A flat cotton wick, 12.5 by 2 mm, has to be held upright in a kerosene burner while two toothed wheels move it, and 100,000 of these guides are needed a year. The guide stands on the floor of a cup, the datum, made of 0.35 mm sheet with a slot of 12.9 by 2.8 mm; it passes a slot of 13.7 by 2.8 mm in the burner's top at 35 mm and must end just above it, at up to 200 °C. The wheels are 8 mm across and 0.6 mm thick, stand 3 mm to each side of the middle, and turn on an axis 10.5 mm up and 4.2 mm from the wick's mid-plane, so that they press the cotton against the far wall.

The wick must slide without tipping, and the wheels need something to press it against. A flat tube folded from 0.35 mm galvanised steel gives both; its zinc melts far above 200 °C.

The bore is 12.9 by 2 mm: 0.4 mm of play across the width, none in the thickness. At 37 mm long, the tube ends 2 mm above the burner's top.

Two windows, 1.2 by 7.5 mm, let the wheels through one wall, with 0.3 mm beside each wheel. They bite 0.8 mm into the cotton. The seam lies in the opposite wall.

The tube's narrow ends are wider than the cup's slot and rest on its floor. Two tabs, 11.8 mm wide, pass through the slot and fold outward beneath, which clamps the floor without solder that the heat could soften. The seam parts one of them.

The model, in FreeCAD:

```python
"""Wick tube."""

import FreeCAD as App
import Part
from FreeCAD import Vector

T, PLAY = 0.35, 0.05  # sheet, and half the gap of the seam
THROUGH = 70  # a cut that passes right through
FOLD = 0.15
CUP_Z = -7.5
WICK_W = 12.5
WICK_T = 2
WICK_BORE, WICK_TUBE_L, TAB_W = WICK_W + 0.4, 37, 11.8  # the tube stands in the cup, with two tabs folded under it
TAB = [
    (WICK_T / 2 + T, 0),
    (WICK_T / 2 + T, -T),
    (3.5, -T),
    (3.5, -2 * T),
    (WICK_T / 2, -2 * T),
    (WICK_T / 2, 0),
]
KEY_H = 3
WHEEL_X = 3
WHEEL_WINDOW = (1.2, 7.5, 0.4)

X, Y, Z = Vector(1, 0, 0), Vector(0, 1, 0), Vector(0, 0, 1)


def rounded_box(length, width, height, corner, axis, radius):
    """A box with its edges along the axis rounded."""
    box = Part.makeBox(length, width, height, corner)
    edges = [
        e for e in box.Edges
        if (e.Vertexes[1].Point - e.Vertexes[0].Point).cross(axis).Length < 1e-6
    ]
    return box.makeFillet(radius, edges)


def nearest_edge(shape, point):
    """The edge whose middle lies nearest to the point."""
    return min(shape.Edges, key=lambda e: e.CenterOfMass.distanceToPoint(point))


bore = rounded_box(
    WICK_BORE, WICK_T, WICK_TUBE_L, Vector(-WICK_BORE / 2, -WICK_T / 2, 0), Z, T
)

profile = [Vector(-TAB_W / 2, y, z) for y, z in TAB]
tab = Part.Face(Part.makePolygon(profile + profile[:1])).extrude(X * TAB_W)
tab = tab.makeFillet(FOLD, [nearest_edge(tab, Vector(0, WICK_T / 2 + T, -T))])
tab = tab.makeFillet(FOLD + T, [nearest_edge(tab, Vector(0, WICK_T / 2, -2 * T))])

# the seam parts one tab
seam = Part.makeBox(2 * PLAY, THROUGH, 2 * THROUGH, Vector(-PLAY, -THROUGH, -THROUGH))

window_w, window_h, window_r = WHEEL_WINDOW
windows = [
    rounded_box(
        window_w,
        THROUGH,
        window_h,
        Vector(x - window_w / 2, 0, KEY_H - CUP_Z - window_h / 2),
        Y,
        window_r,
    )
    for x in (-WHEEL_X, WHEEL_X)
]

tube_w, tube_t = WICK_BORE + 2 * T, WICK_T + 2 * T
tube = rounded_box(
    tube_w, tube_t, WICK_TUBE_L, Vector(-tube_w / 2, -tube_t / 2, 0), Z, 2 * T
)
tube = tube.cut(bore)
tube = tube.fuse([tab, tab.rotated(Vector(0, 0, 0), Z, 180)]).removeSplitter()
tube = tube.cut([seam] + windows).removeSplitter()

result = tube
Part.show(result)
```
